This piece joins a robot's last reducer to its tools. Datum is the reducer's output face, which looks down. It has a 36 mm recess 5 mm deep, six M10 threads on a 56 mm circle, and a 10 mm dowel at 28 mm radius and 90°. The tool face must lie 70 mm below and follow ISO 9409-1-125-6-M10, with an 80 mm recess and a 10 mm dowel at −90°. An 8 mm gauge pin comes down from the wrist at 72 mm radius and 20°, to set the axis to zero. Tools weigh up to 114 kg, and the drive turns them with up to 360 N m. A loose loop of cable and hose slides round the piece between the two faces. Need: 100 a year.

The threads for the tools will be used many times, so I choose C45 steel, turned from bar and zinc plated. The standard's bolt circle leads to a disc of 160 mm, 15 mm thick, which the six M10 threads go right through. A 90 mm neck joins it to the reducer and leaves a wide ring of space for the loop. The disc's upper edge has a 2 mm chamfer, so that it doesn't cut the cable.

The neck is bored to 76 mm from below. That saves weight and lets the six reducer screws go in from the tool side, through a 16 mm end wall. The 360 N m put only 5 MPa of shear on the remaining 7 mm wall.

The dowel fixes the angle. The pilot has 0.16 mm of play in its recess, because a tight pilot and a tight dowel would fight each other. An 8 mm hole through the disc takes the gauge pin.

CAD program (FreeCAD, mm):

```python
"""Tool flange. z points up along the tool axis; the reducer's output face lies on z = -134, and the tool face on z = -204."""

import math
import FreeCAD as App
import Part
from FreeCAD import Vector

CLEAR = {3: 3.4, 4: 4.5, 5: 5.5, 6: 6.6, 8: 9, 10: 11, 12: 13.5, 16: 17.5}
WIDE_PLAY = 0.16
LEAD_IN = 0.5
ZERO_PIN = 8  # a gauge pin goes through two reamed holes when an axis stands at zero


def polar(radius, angle):
    return radius * math.cos(math.radians(angle)), radius * math.sin(math.radians(angle))


def bolt_circle(diameter, count, start=0):
    return [polar(diameter / 2, start + 360 * k / count) for k in range(count)]


TOOL_CARRIER_FACE, TOOL_CARRIER_SCREWS, TOOL_CARRIER_DOWEL, TOOL_PILOT, TOOL_ZERO = -134, bolt_circle(56, 6), polar(28, 90), 36, polar(72, 20)
TOOL_NECK, TOOL_FLANGE_D, TOOL_FLANGE_T, TOOL_FACE = 90, 160, 15, -204
TOOL_BOLTS, TOOL_DOWEL, TOOL_RECESS = bolt_circle(125, 6), polar(62.5, -90), 80  # ISO 9409-1-125-6-M10
LOOP_EDGE = 2  # chamfer on the edges that the tool loop slides over


def drilled(places, diameter, z, depth):
    """Cylinders that go up from z."""
    return [Part.makeCylinder(diameter / 2, depth, Vector(x, y, z)) for x, y in places]


def spun(corners):
    """A round body from its half section (radius, z)."""
    points = [Vector(r, 0, z) for r, z in corners]
    face = Part.Face(Part.makePolygon(points + points[:1]))
    return face.revolve(Vector(0, 0, 0), Vector(0, 0, 1), 360)


rim, top = TOOL_FLANGE_D / 2, TOOL_FACE + TOOL_FLANGE_T
neck = TOOL_NECK / 2
pilot, pilot_end = (TOOL_PILOT - WIDE_PLAY) / 2, TOOL_CARRIER_FACE + 4  # the pilot's play lets the dowel go in
recess, recess_floor = TOOL_RECESS / 2, TOOL_FACE + 8
hollow, hollow_end = (TOOL_RECESS - 4) / 2, TOOL_CARRIER_FACE - 16

flange = spun([
    (recess + LEAD_IN, TOOL_FACE),
    (rim - LEAD_IN, TOOL_FACE),
    (rim, TOOL_FACE + LEAD_IN),
    (rim, top - LOOP_EDGE),
    (rim - LOOP_EDGE, top),
    (neck, top),
    (neck, TOOL_CARRIER_FACE - LEAD_IN),
    (neck - LEAD_IN, TOOL_CARRIER_FACE),
    (pilot, TOOL_CARRIER_FACE),
    (pilot, pilot_end - LEAD_IN),
    (pilot - LEAD_IN, pilot_end),
    (0, pilot_end),
    (0, hollow_end),
    (hollow, hollow_end),
    (hollow, recess_floor),
    (recess, recess_floor),
    (recess, TOOL_FACE + LEAD_IN),
])

holes = drilled(TOOL_CARRIER_SCREWS, CLEAR[10], hollow_end, 16)
holes += drilled(TOOL_BOLTS, 10, TOOL_FACE, TOOL_FLANGE_T)  # threads at their major diameter
holes += drilled([TOOL_DOWEL], 10, TOOL_FACE, TOOL_FLANGE_T)
holes += drilled([TOOL_CARRIER_DOWEL], 10, hollow_end, 16)
holes += drilled([TOOL_ZERO], ZERO_PIN, TOOL_FACE, TOOL_FLANGE_T)

result = flange.cut(holes)
Part.show(result)
```
